A depth camera looks out of a cleaning robot's nose through a small clear window, and the window needs a frame. It should hide the glued edge and keep cloths and trolleys off the clear face. One per robot, so 1,500 a year.

The window is 80.6 by 14.6 mm with fully round ends, 1.5 mm thick, and lies on a flat painted plastic face that leans 45 degrees toward the floor. The opening behind it measures 76 by 12.7 mm. Around the window's centre the face is flat for 26 mm in height and 115 mm in width.

Nothing may cover the window itself. The frame carries no load apart from knocks, and is wiped daily with detergent.

The frame is a flat ring that follows the window's outline. Its inside measures 81 by 15 mm, which leaves 0.2 mm around the window, so it also centres the window while the glue sets. It hides the glued edge only from the side. From the front the glue shows through the clear window, in a margin about 1 mm wide along the sides and 2.3 mm at the ends. The frame may not cover that margin, so the window is set in black adhesive that fills it evenly, and the margin looks like a black border. Any adhesive that squeezes into the opening is wiped off from behind while it is wet.

At 2 mm thick it stands 0.5 mm proud of the 1.5 mm window, and a flat object sliding over it touches metal first. A cloth under a fingertip still reaches the window, because 0.5 mm is too shallow for an opening 15 mm wide. The frame misses that need, so the window's designer is asked to cut the window from 1.5 mm sheet with a hard coat on its outer face. Cloths still touch it, but the coat resists their scratches. The window keeps its size, and the frame fits it unchanged. The border is 3 mm wide. That gives an outside of 87 by 21 mm, which stays on the flat part of the face and offers a continuous strip for adhesive. No screws are needed.

A moulded ring would need its own tool for a very small piece. Laser cutting from 5052 sheet needs none, and the ring comes out flat. Anodising protects it from daily wiping without paint that would chip at the edges.

The model, in OpenSCAD:

```openscad
// Window bezel.

$fn = 96;

eps = 0.01;

length = 87;
width = 21;
thickness = 2;
opening_length = 81;
opening_width = 15;

// A slot along x, w by h overall.
module slot(w, h) {
    hull()
        for (x = [-1, 1])
            translate([x * (w - h) / 2, 0])
                circle(d = h);
}

difference() {
    linear_extrude(thickness)
        slot(length, width);
    // 0.2 clear of the window, which is set in black adhesive
    translate([0, 0, -eps])
        linear_extrude(thickness + 2 * eps)
            slot(opening_length, opening_width);
}
```
